Our mower cuts with small blades that swing freely on a spinning disc and fold back when they meet a stone. Each hangs on a shoulder screw at a radius of 95 mm from the spindle. The shoulder is 6 mm across and leaves 1.2 mm between the disc and the screw's 11 mm head.

We want a cut 240 mm wide. The shield's wall stands at radius 127. The disc turns at 2,800 rpm, and the motor can run either way. The blades work in wet grass, sand and the odd pebble, and customers change them at home. One mower has six, which makes 180,000 a year.

A 240 mm cut puts the tip at radius 120, 25 mm from the pivot and 7 mm from the shield. With 10 mm behind the eye the blade is 35 mm long, and it is 18 mm wide.

It is 0.6 mm thick, half the 1.2 mm gap, and its 6.3 mm eye leaves 0.3 mm on the shoulder, so it swings even with some dirt about. At 2,800 rpm a blade of 2.5 g pulls with 0.0025 × 0.1025 × 293² = 22 N. On the 6 mm² beside the eye that is under 4 MPa, so wear and stones matter, not the spin.

Stainless 420 resists wet grass and hardens to 52 HRC. Strip of the blade's own width is pierced and cut to length, with no waste along the sides, then hardened and ground. Both long edges get a 20° bevel. When one is blunt, the disc can run the other way and use the second.

The part in build123d (millimetres):

```python
"""Blade."""

from functools import cache
from math import atan2, copysign, cos, radians, tan
from build123d import *

UP = (0, 0, 1)
AFT = (1, 0, 0)
RIGHT = (0, 1, 0)
CUT, KEEP = Mode.SUBTRACT, Mode.INTERSECT
BLADE = (35, 18, 0.6)
BLADE_EYE = (10, 6.3)
BLADE_BEVEL = 20


def slope(angle):
    return tan(radians(angle))


def across(half):
    """The whole outline from its right half, where u runs across."""
    return [*half, *((-u, v, *r) for u, v, *r in reversed(half) if u)]


def oblong(u0, u1, v0, v1, r=0):
    return [(u0, v0, r), (u1, v0, r), (u1, v1, r), (u0, v1, r)]


def outline(corners, at=0, inset=0, along="z"):
    """A sketch with rounded corners, square to an axis; inset draws its edges in."""
    spot = lambda p: {"z": (p.X, p.Y, at), "x": (at, p.X, p.Y), "y": (p.X, at, p.Y)}[along]
    points = [Vector(u, v) for u, v, _ in corners]
    hand = copysign(1, sum(a.cross(b).Z for a, b in zip(points, points[1:] + points[:1])))
    bends = []
    for k, p in enumerate(points):
        a, b = (p - points[k - 1]).normalized(), (points[(k + 1) % len(points)] - p).normalized()
        turn = atan2(a.cross(b).Z, a.dot(b))
        p += Vector(-a.Y - b.Y, a.X + b.X) * (hand * inset / (1 + a.dot(b)))
        r = corners[k][2] and max(corners[k][2] - inset * copysign(1, turn * hand), 0.4)
        reach = r * tan(abs(turn) / 2)
        bends.append([p - a * reach, p + (b - a).normalized() * (r / cos(turn / 2) - r), p + b * reach] if r else [p])
    edges = []
    for bend, following in zip(bends, bends[1:] + bends[:1]):
        if len(bend) == 3:
            edges.append(Edge.make_three_point_arc(*map(spot, bend)))
        edges.append(Edge.make_line(spot(bend[-1]), spot(following[0])))
    return Face(Wire(edges))


def prism(corners, start, end, along="z", inset=0, mode=Mode.ADD):
    way = {"z": UP, "x": AFT, "y": RIGHT}[along]
    extrude(outline(corners, start, inset, along), end - start, dir=way, mode=mode)


def section(profile):
    """The half section (r, z) of a round piece."""
    return Face(Wire.make_polygon([(r, 0, z) for r, z in profile]))


def set_round(profile, places, way, within=None, outside=None, mode=Mode.ADD):
    """A round feature at each place, its axis along way, trimmed to a body if one is given."""
    feature = Solid.revolve(section(profile), 360, Axis.Z)
    copies = [Plane(place, z_dir=way).location * feature for place in places]
    copies = [copy & within if within else copy - outside if outside else copy for copy in copies]
    add([solid for copy in copies for solid in copy.solids()], mode=mode)


def pegs(places, steps, way=UP, mode=Mode.ADD, **trim):
    """Posts or holes; steps are (distance along way, diameter)."""
    set_round([(0, steps[0][0]), *((d / 2, s) for s, d in steps), (0, steps[-1][0])], places, way, mode=mode, **trim)


def holes(places, d, length, way=UP, angle=0, start=0):
    """Holes that narrow along way."""
    pegs(places, [(start, d), (length, d - 2 * (length - start) * slope(angle))], way, CUT)


@cache
def blade_blank():
    length, width, thickness = BLADE
    with BuildPart() as blade:
        prism(oblong(-BLADE_EYE[0], length - BLADE_EYE[0], -width / 2, width / 2), 0, thickness)
        holes([(0, 0, 0)], BLADE_EYE[1], thickness)
    return blade.part


@cache
def make_blade():
    _, width, thickness = BLADE
    with BuildPart() as blade:
        add(blade_blank())
        prism(across([(width / 2, 0, 0), (width / 2 - thickness / slope(BLADE_BEVEL), thickness, 0)]), -20, 40, "x", mode=KEEP)
    return blade.part


result = make_blade()
```
